Where the cable leaves an SC plug, this part steadies it against sideways pulls.
- Datum: rear face of the plug's 5.5 diameter metal collar; mm toward the cable.
- Metal post: neck 3.6 diameter up to 1.2, rib 4.3 diameter from 1.2 to 1.5. Pushed on from the cable side; must stay on.
- Crimped sleeve: 4.2 diameter from 2.2 to 6.4, tapering to 3.8 at 7.2, then 3.8 at most up to 10.2.
- Cable: 3.0 diameter, not to be bent under 30 radius.
- The plug's grip reaches over this part to 4.9. Its inside is about 5.8 wide up to 1.5 and 6.0 diameter behind that, and it slides back 2.0.
- Cabinet door: nothing beyond 42.
- -20 to +70 °C, 500,000 a year.

TPE, moulded on a core pin between two halves that form the slots, bends with the cable and stretches over the rib. A lip of 3.6 bore, 0.35 deep, then holds it on the neck.

The first 3.5 mm are 5.5 in diameter, because the grip's narrow room slides back exactly that far. Behind it the boot is 5.9, just under the grip's 6.0 bore. From 6.5 back it tapers to 4.2 in diameter at its end, 33.7, inside the door's limit of 42.

The cable behind it misses that limit. Its 30 radius is measured on the inside of the bend, so even a cable bent at exactly 30 from the sleeve's end would reach 10.2 + 30 + 3.0 = 43.2, and no other shape of boot can meet 42. If the boot stays straight, the door lays the cable over in an uneven curve, tightest at the boot's end, which takes about 1.2 times the 31.5 radius of the cable's centre there: 33.7 + 1.2 x 31.5 + 1.5 = 73, which is 31 too far. Before this is made, the adapter that holds the plug must be set at least 31 deeper in the cabinet, so that the door stands at 73 or more.

Twelve pairs of slots 0.7 wide run from 7.2 to about 31, each a quarter turn from the last, so that the boot bends in both planes. Their pitch shrinks from 2.55 to 1.75, which makes the tail softest where the cable is free.

The slots do not guarantee the radius. They close only at about 20 near the front and 11 near the tail, so the 30 limit rests on the material's stiffness and must be tested with a side pull.

The part in FreeCAD (millimetres):

```python
"""SC boot. z runs toward the cable; the datum, the collar's rear face, is at z = 21."""

import FreeCAD as App
import Part
from FreeCAD import Vector

PLAY = 0.1
JACKET_D = 3.0
NECK_D = 3.6
RIB_D = 4.3
RIB_START = 1.2
POST_END = 6.2
JACKET_START = 7.2
SLEEVE_END = 10.2
SLEEVE_WALL = 0.4
EDGE = 0.15
BOOT_TAIL_D = 4.2
SC_BOOT_D = 5.9
SC_BOOT_START = 21
SC_BOOT_SHOULDER = 24.5
SC_BOOT_TAPER = 27.5
SC_BOOT_END = 54.7
SC_SLOT_W, SC_SLOT_START, SC_SLOT_PITCH, SC_SLOT_CLOSING, SC_SLOT_ROWS = 0.7, 28.2, 2.55, 0.08, 12
SC_COLLAR_D = 5.5


def round_solid(steps):
    """A solid of revolution under (diameter, z) pairs."""
    points = [Vector(d / 2, 0, z) for d, z in [(0, steps[0][1]), *steps, (0, steps[-1][1])]]
    profile = Part.Face(Part.makePolygon(points + points[:1]))
    return profile.revolve(Vector(0, 0, 0), Vector(0, 0, 1), 360)


def boot_core(start, lip, end):
    """The room in a boot: lip, crimp sleeve, cable, with a lead-in at each end."""
    sleeve_tail = JACKET_D + 2 * SLEEVE_WALL + PLAY
    return round_solid([(RIB_D, start), (NECK_D, lip + 0.5), (NECK_D, lip + RIB_START), (RIB_D + PLAY, lip + RIB_START), (RIB_D, lip + POST_END),
                        (sleeve_tail + PLAY, lip + JACKET_START), (sleeve_tail, lip + SLEEVE_END + 0.3),
                        (JACKET_D + 0.5, lip + SLEEVE_END + 1.5), (JACKET_D + EDGE, end - 0.3), (JACKET_D + 0.5, end)])


def boot_slots(rows, width, web):
    """Pairs of slots, each row a quarter turn from the last; web(z) is what stands between a pair."""
    slots = []
    for i, z in enumerate(rows):
        slot = Part.makeBox(3, 8, width, Vector(web(z) / 2, -4, z - width / 2))
        for angle in (90 * i, 90 * i + 180):
            slots.append(slot.rotated(Vector(0, 0, 0), Vector(0, 0, 1), angle))
    return slots


rows = [SC_SLOT_START + i * SC_SLOT_PITCH - SC_SLOT_CLOSING * i * (i - 1) / 2 for i in range(SC_SLOT_ROWS)]
taper = (SC_BOOT_D - BOOT_TAIL_D) / (SC_BOOT_END - SC_BOOT_TAPER)
boot = (
    round_solid([(SC_COLLAR_D, SC_BOOT_START), (SC_COLLAR_D, SC_BOOT_SHOULDER), (SC_BOOT_D, SC_BOOT_SHOULDER + 0.3),
                 (SC_BOOT_D, SC_BOOT_TAPER), (BOOT_TAIL_D, SC_BOOT_END)])
    .cut(boot_core(SC_BOOT_START, SC_BOOT_START, SC_BOOT_END))
    .cut(boot_slots(rows, SC_SLOT_W, lambda z: (SC_BOOT_D - taper * (z - SC_BOOT_TAPER)) / 2))
)

result = boot
Part.show(result)
```
